To tilt a drone's camera, a nylon pinion drives this gear on the camera housing's pivot. Distances along the axis are from the housing's middle. The pinion has 26 teeth of module 0.5 and 20° pressure angle, is 1.7 mm wide from x = 10.1 to 11.8, and runs at 15.05 mm centres that vary from 14.9 to 15.2. The pivot's collar is 4 mm across with a flat 1.55 mm from the axis; it starts at the housing's end face, x = 9.7. A fixed wall stands at x = 12.35, and the housing's rim leaves a radius of 9.05 mm. A slipping clutch limits the torque here to 20 mN·m, at 60° a second over 113°. It runs dry, and 100,000 are made yearly.

Centres of 15.05 mm at module 0.5 leave 34 teeth beside the pinion's 26, with 0.05 mm to spare. The tips then stand at 9.0 mm radius, just inside the housing's rim, which turns with the gear.

Acetal runs dry against nylon and moulds to small teeth. At the clutch's limit the tooth force is 20 mN·m / 8.5 mm = 2.4 N, or about 7 MPa at a tooth's root. The teeth are thinned slightly for backlash.

The bore is a D, 0.1 mm under the collar's diameter, with a lead-in. It presses on, and the flat carries the torque. A hub 6.4 mm across rests on the housing's end face and keeps the gear square. On the other side hub and rim are flush, which leaves 0.55 mm to the wall for the gate's stub. The web between them is thinned to 1 mm, near the rim's thickness.

CAD program (build123d, mm):

```python
"""Tilt gear."""

from math import atan2, cos, degrees, pi, radians, sin, sqrt, tan
from build123d import *

WALL = 1.0
POD_END = 9.7
COLLAR_D = 4
COLLAR_FLAT = 1.55
MODULE = 0.5
GEAR_TEETH = 34
GEAR_X = 10.1
GEAR_W = 1.7


def polar(r, angle):
    return r * cos(radians(angle)), r * sin(radians(angle))


def outline(corners):
    """A face through (u, v) or (u, v, radius) corners."""
    with BuildSketch() as s:
        with BuildLine():
            Polyline(*[c[:2] for c in corners], close=True)
        make_face()
        for u, v, r in (c for c in corners if len(c) > 2 and c[2]):
            fillet(s.vertices().sort_by_distance((u, v, 0))[0], r)
    face = s.sketch.face()
    return face if face.normal_at().Z > 0 else -face


def turned(corners, axis=Axis.Z, arc=360, start=0):
    """The solid of revolution of (radius, height) corners about Z, or of (x, radius) corners about X."""
    plane = Plane.XZ if axis == Axis.Z else Plane.XY
    return Solid.revolve((plane * outline(corners)).rotate(axis, start), arc, axis)


def block(x0, x1, y0, y1, z0, z1, draft=0):
    """A box of these sizes at z0, which narrows toward z1 by the draft."""
    d = abs(z1 - z0) * tan(radians(draft))
    (x0, x1), (y0, y1) = sorted((x0, x1)), sorted((y0, y1))
    if not draft:
        return Solid.make_box(x1 - x0, y1 - y0, abs(z1 - z0), Plane((x0, y0, min(z0, z1))))
    ring = lambda e, z: Wire.make_polygon([(x0 + e, y0 + e, z), (x1 - e, y0 + e, z), (x1 - e, y1 - e, z), (x0 + e, y1 - e, z)])
    return Solid.make_loft([ring(0, z0), ring(d, z1)], ruled=True)


def post(x, y, z0, z1, d, draft=0):
    """A round post or hole, d across at z0, which narrows toward z1 by the draft."""
    plane, h = Plane((x, y, z0), z_dir=(0, 0, 1 if z1 > z0 else -1)), abs(z1 - z0)
    return Solid.make_cone(d / 2, d / 2 - h * tan(radians(draft)), h, plane) if draft else Solid.make_cylinder(d / 2, h, plane)


def d_shape(d, flat, x0, x1):
    """A round along X with a flat toward +y."""
    return post(0, 0, x0, x1, d).rotate(Axis.Y, 90) - block(x0 - 1, x1 + 1, flat, d, -d, d)


def lead_in(x, d, deep=0.3):
    """The chamfer at the -x mouth of a bore along X."""
    return turned([(x - 0.1, 0), (x - 0.1, d / 2 + deep + 0.1), (x + d / 2 + deep - 0.2, 0.2), (x + d / 2 + deep - 0.2, 0)], Axis.X)


def gear_outline(teeth):
    """Involute teeth of 20 degrees, thinned for backlash; one points along the first axis."""
    pitch = MODULE * teeth / 2
    base, root, tip = pitch * cos(radians(20)), pitch - 1.25 * MODULE, pitch + MODULE
    involute = lambda r: degrees(sqrt(max((r / base) ** 2 - 1, 0)) - atan2(sqrt(max(r * r - base * base, 0)), base))
    half = lambda r: degrees((pi * MODULE / 2 - 0.06) / (2 * pitch)) + involute(pitch) - involute(r)
    with BuildSketch() as s:
        with BuildLine():
            for k in range(teeth):
                a = 360 * k / teeth
                for side in (-1, 1):
                    ThreePointArc(*[polar(r, a + side * half(r)) for r in (root, pitch, tip)])
                Line(polar(tip, a - half(tip)), polar(tip, a + half(tip)))
                Line(polar(root, a + half(root)), polar(root, a + 360 / teeth - half(root)))
        make_face()
    return s.sketch


with BuildPart() as p:
    extrude(Plane.YZ.offset(GEAR_X) * gear_outline(GEAR_TEETH), amount=GEAR_W, dir=(1, 0, 0))
    add(turned([(GEAR_X + WALL, 3.6), (GEAR_X + WALL, 6.8), (GEAR_X + GEAR_W, 6.9), (GEAR_X + GEAR_W, 3.5)], Axis.X), mode=Mode.SUBTRACT)  # a web between hub and rim
    add(post(0, 0, POD_END + 0.02, GEAR_X, COLLAR_D + 2.4).rotate(Axis.Y, 90))  # the hub stands out toward the housing only, which leaves room for the gate's vestige
    add([d_shape(COLLAR_D - 0.1, COLLAR_FLAT - 0.05, 9, 13), lead_in(POD_END, COLLAR_D - 0.1)], mode=Mode.SUBTRACT)  # the flat drives it, the housing's end face keeps it square and the fixed wall keeps it captive

result = p.part
```
